- Closes a fan housing and carries its motor, shaft down.
- Datum: the fan's axis; z = 0 on the housing's rim.
- Housing: wall 1.6; a scroll of radius 41.5 about (-3.5, 2), running into a duct that ends at x = 100.7, y = ±34.
- Pillars for 2.2 mm screws: (39.5, 25.5), (-44, -21.5), (77, -12), (-30, 39), (22, -36), (85, 20).
- Motor: an outer rotor 27.9 across and 19.2 tall. Its fixed face must sit at z = 17.7, with four M3 threads on a 16 mm circle, at 45 degrees.
- The impeller below reaches z = -0.7.
- 21,000 rpm, 0.02 N m peak, about 13 W of heat.
- Seven leads cross above, along x, at y = -30.5, -19, -10.5, 12, 21.5, 29 and 37.5. The robot's ceiling is at z = 26.4.
- 50,000 a year.

The motor hangs from this piece and warms it with about 13 W, so I take PC-ABS, which stays stiff at a higher temperature than ABS.

A plate 1.6 mm thick follows the scroll and its six pillars. A tongue 1.2 mm deep inside the housing's wall places it. The motor stands in a dome with a 2 mm roof, which puts its face at 17.7 mm. The dome's room is 31.5 mm at the mouth and leans in 1.5 degrees, so it leaves the mould and still clears the turning rotor by more than 1 mm. A slot in the dome's side, 4.4 mm wide, lets in the motor's leads and cooling air.

The seven leads would otherwise wander when the robot is closed. A rib across the plate rises to 24.5 mm, under the ceiling, and has seven slots that open upward. Plate, dome and rib all follow the mould's opening, so no slide is needed.

The model, in build123d:

```python
"""Fan cover, drawn in the robot's frame: the fan's axis stands at x = -17, y = 0, and the housing's rim lies at z = 28.5."""

import functools
import math
from build123d import *

ADD = Mode.ADD
CUT = Mode.SUBTRACT
WALL = 2
THIN = 1.6
DRAFT = 0.6
BOSS = 6.2
CLEAR = 3.2
SMALL_CLEAR = 2.5
FAN = (-17, 0)
FAN_MOUNTS = [(22.5, 25.5), (-61, -21.5), (60, -12)]
VOLUTE = (-20.5, 2)
VOLUTE_R = 41.5
VOLUTE_TOP = 28.5
FAN_PILLARS = [*FAN_MOUNTS, (-47, 39), (5, -36), (68, 20)]
SLIT_X, SLIT = 77.5, (5, 60)
FAN_SEAT_Z = 27
COMB_X, COMB_Z, COMB_SLOTS = -4, (45, 53), (-30.5, -19, -10.5, 12, 21.5, 29, 37.5)
FAN_H = 19.2
FAN_D = 27.9
FAN_HOLES = 16
FAN_TURN = 45
FAN_BASE_Z = FAN_SEAT_Z + FAN_H


def polar(centre, r, angle):
    return centre[0] + r * math.cos(math.radians(angle)), centre[1] + r * math.sin(math.radians(angle))


FAN_MOTOR_SCREWS = [polar(FAN, FAN_HOLES / 2, FAN_TURN + 90 * k) for k in range(4)]


def oblong(size, r=0, spots=((0, 0),), turn=0, grow=0):
    with BuildSketch() as s:
        with Locations(*spots):
            if r:
                RectangleRounded(size[0] + 2 * grow, size[1] + 2 * grow, r + grow, rotation=turn)
            else:
                Rectangle(size[0] + 2 * grow, size[1] + 2 * grow, rotation=turn)
    return s.sketch


def outline(points, r=0):
    """A closed polygon. A point's third value, or else r, rounds its corner."""
    area = sum(a[0] * b[1] - b[0] * a[1] for a, b in zip(points, [*points[1:], points[0]]))
    with BuildSketch() as s:
        Polygon(*[p[:2] for p in (points if area > 0 else points[::-1])], align=None)
        for p in points:
            if radius := p[2] if len(p) > 2 else r:
                fillet(s.vertices().sort_by_distance((p[0], p[1], 0))[0], radius)
    return s.sketch


def grown(sketch, amount):
    with BuildSketch() as s:
        add(sketch)
        offset(amount=amount, kind=Kind.INTERSECTION)
    return s.sketch


def ring(outer, inner):
    with BuildSketch() as s:
        add(outer)
        add(inner, mode=CUT)
    return s.sketch


def web(a, b, thickness):
    """A rib's outline from one point to another."""
    return oblong((math.dist(a, b), thickness), spots=[((a[0] + b[0]) / 2, (a[1] + b[1]) / 2)], turn=math.degrees(math.atan2(b[1] - a[1], b[0] - a[0])))


def drafted(sketch, z0, z1, lean=0.0):
    """Solids that have the sketch's size at z0 and whose walls lean in toward z1."""
    solids = [Solid.extrude(face.moved(Pos(0, 0, z0)), (0, 0, z1 - z0)) for face in sketch.faces()]
    if not lean:
        return solids
    return [s.draft([f for f in s.faces() if abs(f.normal_at().Z) < 0.5], Plane((0, 0, z0), z_dir=(0, 0, z1 - z0)), lean) for s in solids]


def prism(sketch, z0, z1, lean=0.0, mode=ADD):
    """Feature: a drafted extrusion."""
    add(drafted(sketch, z0, z1, lean), mode=mode)


def cones(spots, d, z0, z1, lean=0.0):
    """Round solids, d across at z0, that lean in toward z1."""
    r, h = d / 2, abs(z1 - z0)
    planes = [Plane((x, y, z0), x_dir=(1, 0, 0), z_dir=(0, 0, z1 - z0)) for x, y in spots]
    return [Solid.make_cone(r, r - h * math.tan(math.radians(lean)), h, p) if lean else Solid.make_cylinder(r, h, p) for p in planes]


def boss(spots, d, tip, root, lean=DRAFT, mode=ADD):
    """Feature: bosses that are d across at the tip and widen toward the root."""
    add(cones(spots, d, tip, root, -lean), mode=mode)


def hole(spots, d, mouth, end, lean=0.0):
    """Feature: holes that are d across at the mouth."""
    add(cones(spots, d, mouth, end, lean), mode=CUT)


@functools.cache
def volute_plan():
    x, y, end, half = *VOLUTE, SLIT_X + 6.2, SLIT[1] / 2 + 4
    with BuildSketch() as s:
        with Locations(VOLUTE):
            Circle(VOLUTE_R)
        add(outline([(x, y), (x, y + VOLUTE_R), (36, y + VOLUTE_R, 30), (58, half, 30), (end, half, 4), (end, -half, 4), (66, -half, 10), (34, 4, 15), (10, 4)]))
        fillet(s.vertices().sort_by_distance((x + VOLUTE_R, 4, 0))[0], 2)  # the tongue
    return s.sketch


def dome_room():
    return cones([FAN], FAN_D + 3.6, VOLUTE_TOP, FAN_BASE_Z, 1.5)


top = VOLUTE_TOP + THIN
with BuildPart() as cover:
    with BuildSketch(Plane.XY.offset(VOLUTE_TOP)):
        add(volute_plan())
        with Locations(*FAN_PILLARS):
            Circle(BOSS / 2 + 3)
    extrude(amount=THIN)
    prism(ring(grown(volute_plan(), -THIN - 0.2), grown(volute_plan(), -THIN - 1.3)), VOLUTE_TOP, VOLUTE_TOP - 1.2)  # tongue
    # A comb keeps the leads that run forward in their places
    prism(web((COMB_X, COMB_SLOTS[0] - 4.5), (COMB_X, COMB_SLOTS[-1] + 4.5), THIN), top, COMB_Z[1], 0.5)
    prism(oblong((3, 4.4), spots=[(COMB_X, y) for y in COMB_SLOTS]), COMB_Z[1], COMB_Z[0], 1, CUT)
    boss([FAN], FAN_D + 6, FAN_BASE_Z + WALL, top, 1.5)
    add(dome_room(), mode=CUT)
    hole(FAN_PILLARS, SMALL_CLEAR, VOLUTE_TOP, top)
    hole(FAN_MOTOR_SCREWS, CLEAR, FAN_BASE_Z, FAN_BASE_Z + WALL)
    prism(oblong((8, 4.4), spots=[(FAN[0] - FAN_D / 2 - 1, FAN[1])]), FAN_BASE_Z + WALL, FAN_BASE_Z - 4, 3, CUT)  # way in for the motor's leads and cooling air

result = cover.part
```
